- Carries the head of a stage spotlight between its two tilt pivots, and hangs from a pin above.
- Datum: tilt axis at mid-width; x to the sides, z up.
- Brake linings, 53 mm outside and 32.5 mm inside, face outward at x = ±132 and must bear on this part.
- Pivots: a 10 mm shoulder screw at −x, an M8 stud at +x. Washers and springs outside are chosen to suit.
- Top: a 16.8 mm pin stands on the part at x = 0, held by an M12 bolt from below. Bolt head and washer hang 11 mm under the part.
- The rear of the head sweeps a radius of 269 mm as it tilts, and must pass under that bolt.
- Weight carried: 120 N, shared by both sides. A locked lining can pass 28 N m about the tilt axis.
- 1,500 a year, for indoor use near a hot housing.

A flat bar bent to a U does this with two bends and no welds. It is S355 steel, 5 × 30 mm, painted black.

For bending, the weakest place is the 13 mm bolt hole in the crossbar. There 60 N × 134.5 mm acts on 17 × 5² / 6 = 71 mm³, or 114 MPa. The 28 N m twist gives 28,000 / (0.3 × 30 × 5²) = 124 MPa of shear; a 3 mm bar would see over 300 MPa and yield.

The legs stand 264 mm apart inside, so they meet the linings. They run 28 mm past the tilt axis, so each lining bears both above and below its pivot. The pivot holes are 10.5 and 8.5 mm. The crossbar's underside is at 289 mm; less 11 mm of bolt, that leaves 9 mm over the sweeping head. The bends have a 12 mm inside radius. Each leg also has a spare 10.5 mm hole, 104 mm above the axis.

CAD program (FreeCAD, mm):

```python
"""Yoke."""

import FreeCAD as App
import Part
from FreeCAD import Vector

YOKE_T, YOKE_W, YOKE_IN, YOKE_H, YOKE_TAIL, YOKE_BEND, YOKE_SPARE, YOKE_HOLE, HANDLE_HOLE = 5, 30, 132, 294, 28, 12, 104, 10.5, 8.5


def arch(half_width, top, radius):
    box = Part.makeBox(2 * half_width, YOKE_W, top + YOKE_TAIL,
                       Vector(-half_width, -YOKE_W / 2, -YOKE_TAIL))
    corners = [e for e in box.Edges
               if e.BoundBox.ZMin > top - 0.01 and e.BoundBox.XLength < 0.01]
    return box.makeFillet(radius, corners)


YOKE_HOLES = [(side, z, d)
              for side, pivot in ((-1, YOKE_HOLE), (1, HANDLE_HOLE)) for z, d in ((0, pivot), (YOKE_SPARE, YOKE_HOLE))]

yoke = arch(YOKE_IN + YOKE_T, YOKE_H, YOKE_BEND + YOKE_T).cut(
    arch(YOKE_IN, YOKE_H - YOKE_T, YOKE_BEND)
)
for side, z, d in YOKE_HOLES:
    yoke = yoke.cut(
        Part.makeCylinder(d / 2, YOKE_T, Vector(side * (YOKE_IN + YOKE_T), 0, z), Vector(-side, 0, 0))
    )
yoke = yoke.cut(Part.makeCylinder(6.5, YOKE_T, Vector(0, 0, YOKE_H - YOKE_T)))

result = yoke.removeSplitter()
Part.show(result)
```
